The formed ASA hood of a patrol robot is bonded to its hinged metal frame through blocks, and this one sits at the front right. Its sole rests on a 25 mm wide bar, with two M6 screws from below, 110 mm apart, that reach 10 mm above the bar's top. The hood's inner face, a double curve, lies about 47 mm above the bar at the block's inner end and about 33 mm at its outer end, and the bond needs 0.2 mm. A quarter of the hood's 8 kg hangs here, some 60 N over bumps, in summer heat under a sunlit panel. 40 are needed each year.

The top must follow a double curve that exists only at this corner. At 40 a year I print the block in ASA, which needs no tool, and which bonds to the hood and grows with it in the sun.

It is printed on its flat sole, 160 × 25 mm. Behind the bar it widens by 10 mm, at 45 degrees, so it prints without support. The top is then 35 mm wide and offers about 5,600 mm² of glue. That bond spreads 60 N so thinly that creep is no concern, and no screw has to show on the hood.

Threads in printed plastic would strip after a few removals, so two 7 mm holes take M6 metal inserts, 12 mm long. The holes are 16 mm deep, which leaves room behind the insert for displaced plastic.

The part in CadQuery (millimetres):

```python
"""Right front hood block."""

import math
import cadquery as cq


def sind(angle):
    return math.sin(math.radians(angle))


def cosd(angle):
    return math.cos(math.radians(angle))


WALL = 4
HOOD_LIP = (-738, 506)  # y, z: the hood's rim lies in a plane that rises from here
HOOD_SLOPE = 34
LIP_OVERHANG, LIP_HEIGHT = 25, 66
EGG_CENTRE = (0, 520)
EGG_PROFILE = [(-778, 520), (-752, 615), (-686, 708), (-484, 890), (-226, 1030), (30, 1110), (250, 1136), (450, 1116), (615, 1020), (705, 800), (728, 520)]  # y, z on the centre line
EGG_CROWN = [(0, 140), (40, 66), (90, 34), (135, 62), (180, 60)]  # angle round the profile, fall at 400 from the centre line
EGG_CORNER = [(0, 100), (40, 108), (90, 125), (135, 175), (180, 150)]  # the same angle, radius toward the flank
EGG_HALF_WIDTH = [(100, 448), (400, 448), (700, 432), (950, 398), (1200, 350)]  # z, half width
EGG_TAPER = [(-900, -10), (-400, 8), (0, 8), (500, -32), (900, -95)]  # y, added to that width
SWELL = dict(y=-520, half_length=115, half_width=190, height=10)  # the low oval on the hood
FLANK_WINDOW = dict(y=-150, z=1050, half_length=560, half_height=345, ledge=55, depth=12, front=-450, top=850, fade=290)  # the shallow recess in each upper flank; it runs out toward hood and roof


def batten(rows):
    """The fair curve through rows (t, value), as a function of t."""
    ts, vs = zip(*rows)
    bow = [0.0] * len(ts)
    for _ in range(30):
        for i in range(1, len(ts) - 1):
            a, b = ts[i] - ts[i - 1], ts[i + 1] - ts[i]
            bow[i] = (6 * ((vs[i + 1] - vs[i]) / b - (vs[i] - vs[i - 1]) / a) - a * bow[i - 1] - b * bow[i + 1]) / (2 * (a + b))

    def value(t):
        i = min(max(sum(s <= t for s in ts) - 1, 0), len(ts) - 2)
        h = ts[i + 1] - ts[i]
        u = min(max((t - ts[i]) / h, 0), 1)
        return (1 - u) * vs[i] + u * vs[i + 1] + h * h / 6 * (((1 - u) ** 3 - 1 + u) * bow[i] + (u ** 3 - u) * bow[i + 1])
    return value


def ease(t):
    t = min(max(t, 0), 1)
    return t ** 3 * (10 - 15 * t + 6 * t * t)


def blend(a, b, width):
    """Two bodies joined, with a fillet between them."""
    return min(a, b) - width * max(1 - abs(a - b) / (2 * width), 0) ** 3 / 3


def corner(a, b, radius):
    """Two square faces that meet in a radius."""
    a, b = a + radius, b + radius
    return (max(a, 0) ** 2.4 + max(b, 0) ** 2.4) ** (1 / 2.4) + min(max(a, b), 0) - radius


egg_radius = batten([(math.degrees(math.atan2(z - EGG_CENTRE[1], EGG_CENTRE[0] - y)), math.dist((y, z), EGG_CENTRE)) for y, z in EGG_PROFILE])
egg_crown, egg_corner, egg_half_width, egg_taper = map(batten, (EGG_CROWN, EGG_CORNER, EGG_HALF_WIDTH, EGG_TAPER))


def over_rim(y, z):
    return (z - HOOD_LIP[1]) * cosd(HOOD_SLOPE) - (y - HOOD_LIP[0]) * sind(HOOD_SLOPE)


def flank_window(y, z):
    """How deep the recess is here."""
    w = FLANK_WINDOW
    oval = (abs((y - w["y"]) / w["half_length"]) ** 2.5 + abs((z - w["z"]) / w["half_height"]) ** 2.5) ** 0.4
    return w["depth"] * ease((1 - oval) * w["half_height"] / w["ledge"]) * ease((y - w["front"]) / w["fade"]) * (1 - ease((z - w["top"]) / w["fade"]))


def egg(x, y, z):
    dy, dz = EGG_CENTRE[0] - y, abs(blend(EGG_CENTRE[1] - z, 0, 40))
    angle = math.degrees(math.atan2(dz, dy))
    top = math.hypot(dy, dz) - egg_radius(angle) + egg_crown(angle) * (x / 400) ** 2
    flank = x - egg_half_width(z) - egg_taper(y) + flank_window(y, z)
    under_lip = LIP_OVERHANG * (1 - ease((over_rim(y, z) + LIP_HEIGHT / 3) / (LIP_HEIGHT * 4 / 3)))
    oval = math.hypot(x / SWELL["half_width"], (y - SWELL["y"]) / SWELL["half_length"])
    return corner(top + under_lip * ease(-y / 450), flank, egg_corner(angle)) - SWELL["height"] * ease((1.25 - oval) / 0.7) * (over_rim(y, z) > 0)


def on_skin(origin, way, surface):
    """Where a ray from inside the body meets the skin, and the outward normal there."""
    (x, y, z), (u, v, w) = origin, cq.Vector(way).normalized().toTuple()
    near, far = 0, 1300
    a, b = surface(x, y, z), surface(x + far * u, y + far * v, z + far * w)
    for step in range(60):
        t = (near + far) / 2 if step < 6 else (near * b - far * a) / (b - a)
        p = (x + t * u, y + t * v, z + t * w)
        f = surface(*p)
        if abs(f) < 1e-4:
            break
        near, far, a, b = (t, far, f, b) if f < 0 else (near, t, a, f)
    normal = [surface(*(c + 0.01 * (i == k) for k, c in enumerate(p))) - f for i in range(3)]
    return cq.Vector(*p), cq.Vector(*normal).normalized()


def steps(first, last, count):
    return [first + (last - first) * k / (count - 1) for k in range(count)]


def sections(rays, surface):
    """Rows of (point, normal), one row a section."""
    return [[on_skin(origin, way, surface) for origin, way in row] for row in rays]


def egg_sections():
    crown = lambda x, y, z: egg(abs(x), y, z)
    fan = batten([(0, -13), (0.27, 16), (0.55, 55), (1, 176)])
    return sections([[((0, 30, 600), (cosd(b), -sind(b) * cosd(fan(k)), sind(b) * sind(fan(k)))) for b in (b + 8 * sind(2 * b) for b in steps(5, 175, 59))] for k in steps(0, 1, 78)], crown)


def lofted(rows, offset=0):
    """The face through the sections that rows() gives, offset outside the skin."""
    wires = [
        cq.Wire.assembleEdges([cq.Edge.makeSpline([p + n * offset for p, n in row], parameters=[float(i) for i in range(len(row))])])
        for row in rows()
    ]
    return cq.Solid.makeLoft(wires).faces("%BSPLINE")


HOOD_PROUD = 3
BOND_LINE = 0.2
INSERT = {6: (7, 12)}  # thread: hole, length

CAGE = 25
HOOD_BAR, HOOD_BAR_TILT = (-320, 918), 28  # y, z; it faces the hood
HOOD_BLOCK_X, HOOD_BLOCK, HOOD_SCREW_PITCH = 140, 160, 110
STAY_BOSS = 16


def hood_inside():
    return lofted(egg_sections, HOOD_PROUD - WALL)


def hood_block_at(k):
    return cq.Location((0, *HOOD_BAR), (HOOD_BAR_TILT, 0, 0)) * cq.Location((k * HOOD_BLOCK_X, 0, CAGE / 2))


def up_to_hood(piece, place):
    """Cut off at the hood's inside, to which it is bonded."""
    inside = hood_inside().moved(cq.Location((0, 0, -BOND_LINE)) * place.inverse)
    return piece.split(inside).solids("<Z")


def hood_block(overhang):
    """It is screwed to a bar of the hood's frame, and widens behind it by the overhang."""
    half, height = CAGE / 2, 90
    screw_holes = (
        cq.Workplane("XY")
        .rarray(HOOD_SCREW_PITCH, 1, 2, 1)
        .circle(INSERT[6][0] / 2)
        .extrude(STAY_BOSS)
    )
    piece = (
        cq.Workplane("YZ")
        .polyline([(-half, 0), (half, 0), (half + overhang, overhang), (half + overhang, height), (-half, height)])
        .close()
        .extrude(HOOD_BLOCK / 2, both=True)
        .cut(screw_holes)
    )
    return up_to_hood(piece, hood_block_at(1))


result = hood_block(10)
```
